- Protects a servo's lead where it leaves the case: a tug on the lead must not reach the solder joints, and the metal edge must not chafe it.
- The lead is flat, three PVC cores side by side, 2.7 x 0.9 mm.
- It passes a round-ended slot of 3.9 x 2.1 in a floor 0.6 thick. The slot's inner edge has a 0.3 chamfer at 45 degrees, all round. It comes straight down, 0.1 off the slot's centre, and bends to the other side at a radius of 2.8. The bend starts 0.34 above the floor's inner face.
- Inside, the floor is free for 2.05 mm either way from the slot's centre, across its width. A circuit board lies 3.4 above the floor.
- The case has no other seal here; dust should stay out.
- The floor is slid up along the lead during assembly.
- One per servo, 5,000 servos a year.

A separate grommet could slip along the lead, so this one is moulded onto it, in a TPU grade that bonds to PVC. The bond carries a tug into the relief, and a flange inside the case carries it to the floor.

The flange stands 0.8 mm out all round the slot and is 1.4 thick. That makes it 3.7 mm wide, within the 4.1 available, and leaves 2 mm to the board.

The neck is 0.8 mm long, so it passes through the full 0.6 mm floor and stands 0.2 mm past its outer edge. It touches the slot on the 0.3 mm of straight wall that the chamfer leaves. At 4.05 x 2.25 mm it is 0.15 mm larger than the slot, and with 0.05 mm either way on the slot and as much on the moulding, it stays at least 0.05 mm larger. A neck only 0.04 mm larger could come out 0.06 mm smaller, and then it would neither hold nor keep dust out. A 0.1 mm chamfer on its end helps it enter as the floor slides up.

The passage follows the lead's bend, so the soft flange and neck support the cores where they start to turn.

CAD program (OpenSCAD, mm):

```openscad
// Strain relief. Moulded onto the lead. Its flange takes a pull to the cover's floor, and its neck lines the slot.

$fn = 96;
eps = 0.01;

STEP_Z = 2.6;
LOW_SEAM = 6;
// the lead's slot: its centre along the servo, its length and its width
SLOT_X = 3.7;
SLOT_L = 3.9;
SLOT_W = 2.1;
FLOOR = 0.6;
BASIN_Z = STEP_Z + FLOOR;
LIP_H = 0.5;
LEAD_IN = 0.3;
EDGE_BREAK = 0.1;
BOARD_LIFT = 0.1;
BOARD_Z = LOW_SEAM + LIP_H + BOARD_LIFT; // height of the circuit board's underside in the servo
LEAD_X = 3.6;
CORE_D = 0.9;
LEAD_Z = 0.75;
BEND_R = 3.1 * CORE_D;
// flange and neck of the strain relief
RELIEF_RIM = 0.8;
RELIEF_T = 1.4;
RELIEF_NECK_L = 0.8;
RELIEF_TIGHT = 0.15;

// Hull of a round shape set at both end centres of the slot.
module along_slot() {
    hull()
        for (side = [-1, 1])
            translate([0, side * (SLOT_L - SLOT_W) / 2])
                children();
}

// The lead where its strain relief is moulded on: straight down from the board, and then bent toward +x.
module lead_end() {
    bend_x = LEAD_X - SLOT_X + BEND_R;
    bend_z = LEAD_Z + BEND_R - BASIN_Z;

    translate([LEAD_X - SLOT_X, 0, bend_z - eps])
        linear_extrude(BOARD_Z - LEAD_Z - BEND_R + eps)
            along_slot() circle(d = CORE_D);

    translate([bend_x, 0, bend_z])
        rotate([90, 0, 0])
            rotate(180)
                rotate_extrude(angle = 90)
                    translate([BEND_R, 0])
                        along_slot() circle(d = CORE_D);
}

module neck() {
    r = (SLOT_W + RELIEF_TIGHT) / 2;
    translate([0, 0, -RELIEF_NECK_L])
        along_slot() {
            cylinder(h = EDGE_BREAK, r1 = r - EDGE_BREAK, r2 = r);
            translate([0, 0, EDGE_BREAK])
                cylinder(h = RELIEF_NECK_L - EDGE_BREAK + eps, r = r);
        }
}

module flange() {
    r = SLOT_W / 2 + RELIEF_RIM;
    along_slot()
        rotate_extrude()
            polygon(concat(
                [[0, 0], [r, 0]],
                [for (i = [0:24]) let (a = i * 90 / 24)
                    [r - LEAD_IN + LEAD_IN * cos(a), RELIEF_T - LEAD_IN + LEAD_IN * sin(a)]],
                [[0, RELIEF_T]]
            ));
}

difference() {
    union() {
        neck();
        flange();
    }
    lead_end();
}
```
